Behind a servo motor's encoder the housing is open, and this part closes it against water jets. Take the housing's rear face and the shaft axis as datum. The housing is 70 mm wide there and reaches from 35 mm below the axis to 38.4 mm above it, round a 59 mm bore. It has M3 threads 27.5 mm either side at 32 mm above the axis, and 19.3 mm either side at 28.6 mm below it. The encoder ends 6.5 mm inside the face. A cable socket stands 6 mm behind the face near the top, so part and screw heads together must fit in that. An O-ring of 60 x 1.5 mm is available. The motor is handled roughly in the workshop. 4,000 a year.

Six millimetres less a 2.4 mm screw head leaves 3.6 mm, so the plate is 3 mm thick. I die cast it in A380 to the housing's own outline, with 3° of draft on the edge, and paint it. The four holes are cored with a slight taper and need no drilling. Only the seat and the O-ring groove are milled.

A spigot 58.4 mm across and 2 mm high drops into the 59 mm bore. It centres the plate while the screws go in, and ends well short of the encoder. It is hollow, with a rim about 2.5 mm thick, so the casting has no thick middle.

The groove runs round the spigot, out to 63.4 mm, and is 1.15 mm deep. That squeezes the 1.5 mm cord by 0.35 mm, or 23%. All four screw holes lie outside the ring, so the screws need no seals of their own.

The part in CadQuery (millimetres):

```python
"""Rear cover."""

import math
import cadquery as cq

INSIDE_DRAFT = 3
CAST_R = 0.6
CLEAR = {3: 3.4, 4: 4.5}  # clearance holes for M3 and M4
FLANGE = 70
TIE_CIRCLE = 69
TIE_ANGLE = 56
RING_SINK = 1.15
FLANK_ANGLE = 11
RELIEF, RELIEF_R, LOBE_R = 23.2, 4, 3
KEEL_HALF = 16
LOBE_TOP = 30.5
DECK, DECK_EDGE = 38.4, 0.6  # flat top of the housing, above the axis
FLANK_TIP = FLANGE / 2 / math.cos(math.radians(FLANK_ANGLE))
WALL_X = FLANK_TIP - RELIEF * math.tan(math.radians(FLANK_ANGLE))
COVER_T = 3
COVER_SPIGOT_D = 58.4
COVER_SPIGOT_H = 2
COVER_RIM = 2.5
COVER_GROOVE_D = 63.4
COVER_TOP_SCREW = (27.5, 32)


def polar(radius, angle):
    return radius * math.cos(math.radians(angle)), radius * math.sin(math.radians(angle))


def both(*spots):
    """Each place, and its twin on the other side."""
    return [(side * x, y) for x, y in spots for side in (-1, 1)]


COVER_SCREWS = both(COVER_TOP_SCREW, polar(TIE_CIRCLE / 2, -TIE_ANGLE))


def rounded(corners, z, grow=0.0):
    """A closed outline from (x, y, corner radius), listed anticlockwise, and grown all round by so much."""
    bends = []
    for before, (x, y, radius), after in zip(corners[-1:] + corners, corners, corners[1:] + corners[:1]):
        a = cq.Vector(y - before[1], before[0] - x).normalized()
        b = cq.Vector(after[1] - y, x - after[0]).normalized()
        miter = (a + b) * (1 / (1 + a.dot(b)))
        if radius:
            r = math.copysign(radius, a.cross(b).z)  # negative in a hollow corner
            centre = cq.Vector(x, y) - miter * r
            spots = [centre + way * (r + grow) for way in (a, (a + b).normalized(), b)]
        else:
            spots = [cq.Vector(x, y) + miter * grow]
        bends.append([(spot.x, spot.y) for spot in spots])

    outline = cq.Workplane("XY", origin=(0, 0, z)).moveTo(*bends[-1][-1])
    for bend in bends:
        outline = outline.lineTo(*bend[0])
        if len(bend) == 3:
            outline = outline.threePointArc(bend[1], bend[2])
    return outline.close().val()


def symmetric(right):
    """All corners of an outline, from those of its right half, bottom to top."""
    return right + [(-x, y, radius) for x, y, radius in reversed(right)]


def drafted(corners, start, end, draft):
    """A wall from z = start to end that draws in by its draft."""
    draw = abs(end - start) * math.tan(math.radians(draft))
    wall = cq.Solid.makeLoft([rounded(corners, start), rounded(corners, end, -draw)], True)
    return cq.Workplane(obj=wall)


def cone(bottom, top, height, z):
    """An upright cone from its two radii, standing at z."""
    return cq.Solid.makeCone(bottom, top, height, pnt=cq.Vector(0, 0, z))


BELLY = [(KEEL_HALF, -FLANGE / 2, LOBE_R), (RELIEF, -LOBE_TOP, LOBE_R), (RELIEF, -RELIEF, RELIEF_R), (WALL_X, -RELIEF, LOBE_R), (FLANK_TIP, 0, FLANGE / 2)]
BODY = symmetric(BELLY + [(WALL_X, RELIEF, 2 * LOBE_R), (WALL_X, DECK - DECK_EDGE, 0), (WALL_X - DECK_EDGE, DECK, 0)])


def cover_casting():
    """The cover as the die forms it."""
    spigot = cq.Workplane(obj=cone(COVER_SPIGOT_D / 2 - 0.1, COVER_SPIGOT_D / 2, COVER_SPIGOT_H, -COVER_SPIGOT_H))
    bore = COVER_SPIGOT_D / 2 - COVER_RIM
    hollow = (
        cq.Workplane(obj=cone(bore + 0.2, bore, COVER_SPIGOT_H, -COVER_SPIGOT_H))
        .edges(">Z")
        .fillet(CAST_R)
    )
    hole = cone(CLEAR[3] / 2, CLEAR[3] / 2 + 0.15, COVER_T, 0)
    holes = cq.Workplane("XY").pushPoints(COVER_SCREWS).eachpoint(lambda loc: hole.moved(loc))
    return (
        drafted(BODY, 0, COVER_T, INSIDE_DRAFT)
        .faces(">Z")
        .edges()
        .fillet(0.5)
        .union(spigot)
        .cut(hollow)
        .cut(holes)
    )


groove = (
    cq.Workplane("XY")
    .circle(COVER_GROOVE_D / 2)
    .circle(COVER_SPIGOT_D / 2)
    .extrude(RING_SINK)
)

result = cover_casting().cut(groove)
```
